Air for a chiller enters a cabinet through holes in its two steel side panels, and behind each panel hangs a dust screen that the operator takes off and washes. We need the screen's frame, 800 a year: it carries a 0.5 mm nylon mesh of 640 x 408 mm, glued to its inner side under a thin binding frame, and four magnets, 10 mm across and 3 thick, that hold it to the panel against the fan's suction. The holes fill a field of 596 x 363 mm; about the middle of that field there is flat room for 660 x 416 mm, and the whole screen must fit in a depth of 8.8 mm.

The frame should hide as little of the air's way as possible, yet carry magnets and a wide mesh. I cut it by laser from 3 mm ABS sheet, which doesn't rust when it is washed and takes glue well. At 800 a year a mould of this size wouldn't pay.

It measures 644 x 412 mm with a rim of 20 mm. The rim's inner edge lies 4 mm outside the field of holes, so it covers none of them. The magnets sit in 10.2 mm holes in the middle of the rim's corners, with 4.9 mm of plastic to the outer edges. As the sheet is as thick as the magnets, they come flush and touch the panel.

An upright of 11 mm and a rail of 4 mm divide the opening into four panes of 296.5 x 184 mm, which halves the mesh's free span each way. They do cross some of the holes. The frame weighs about 0.15 kg: 140 cm³ at 1.05 g/cm³.

The part in FreeCAD (millimetres):

```python
"""Screen frame."""

import FreeCAD as App
import Part
from FreeCAD import Vector

SCREEN = (644, 412, 3)
SCREEN_RIM = 20
MAGNET_PITCH = (SCREEN[0] - SCREEN_RIM, SCREEN[1] - SCREEN_RIM)


def corners(pitch):
    return [(i * pitch[0] / 2, j * pitch[1] / 2) for i, j in ((-1, -1), (1, -1), (1, 1), (-1, 1))]


def pad(size, span, r, at=(0, 0)):
    """Rectangle with corner radius r, between two heights."""
    corner = Vector(at[0] - size[0] / 2, at[1] - size[1] / 2, span[0])
    box = Part.makeBox(size[0], size[1], span[1] - span[0], corner)
    upright_edges = [e for e in box.Edges if e.BoundBox.ZLength > (span[1] - span[0]) / 2]
    return box.makeFillet(r, upright_edges)


def pierce(sheet, d, at):
    """Round holes through the sheet."""
    return sheet.cut([Part.makeCylinder(d / 2, 6, Vector(x, y, -3)) for x, y in at])


def window(sheet, size, at, r=1):
    return sheet.cut([pad(size, (-3, 3), r, p) for p in at])


def screen_panes(t):
    upright, rail = 11, 4
    pane = (SCREEN[0] / 2 - SCREEN_RIM - upright / 2, SCREEN[1] / 2 - SCREEN_RIM - rail / 2)
    sheet = pad(SCREEN, (-t, 0), r=6)
    return window(sheet, pane, corners((pane[0] + upright, pane[1] + rail)), 3)


piece = screen_panes(SCREEN[2])
piece = pierce(piece, 10.2, corners(MAGNET_PITCH))

result = piece
Part.show(result)
```
